- Job: a cross member in the top of a welded machine base. Two of them, one each side, hold the steel pad on which a bridge column stands.
- Datum: middle of the opening, at the top face of the rails; x runs across.
- Rails: 40 mm square steel tube, inner faces at x = ±200, tops level. A sheet deck lies on them and on this member.
- Pad: 15 mm steel, welded along this member's side from x = 134 to 200, from 11.5 below the datum to 3.5 above.
- Load: 500 N down at the pad. The carriage's 330 N push, 383 mm higher, adds up to 63 N m on each of the two members if one column takes it all.
- Indoors, painted with the frame.
- 160 a year.

This is a beam with a load close to one end, so it is a 400 mm length of S235 square tube, 40 x 40 x 2, cut square on the saw. It is the same section as the rails: its top comes level under the deck, its ends meet the rails face to face for welding, and one tube serves both.

The 500 N at 33 mm from the rail bends it by 500 × 33 × 367 / 400 = 15 N m. With the 63 N m from the carriage that is about 78 N m. With its round corners the tube has a section modulus of about 3,500 mm³, so the stress is 22 MPa, against a yield of 235. Strength would allow a smaller tube, but that would no longer reach both the deck and the rails' full height.

It has no holes. The pad is welded to its flat side, and paint follows after welding.

The part in CadQuery (millimetres):

```python
"""Bearer. Here it runs along y, which is the brief's x, and the origin is the tube's middle, 20 below the brief's datum."""

import cadquery as cq

WIDTH = 1400
TUBE, TUBE_WALL, TUBE_CORNER = 40, 2, 3
BAY = 440
CABINET = (WIDTH - BAY) / 2
OPENING_W = CABINET - 2 * TUBE


def square_tube(length, sizes=(TUBE, TUBE, TUBE_WALL)):
    """Frame tube along y."""
    width, height, wall = sizes
    bore = (
        cq.Workplane("XY")
        .box(width - 2 * wall, length, height - 2 * wall)
        .edges("|Y")
        .fillet(TUBE_CORNER - wall)
    )
    return (
        cq.Workplane("XY")
        .box(width, length, height)
        .edges("|Y")
        .fillet(TUBE_CORNER)
        .cut(bore)
    )


result = square_tube(OPENING_W)
```
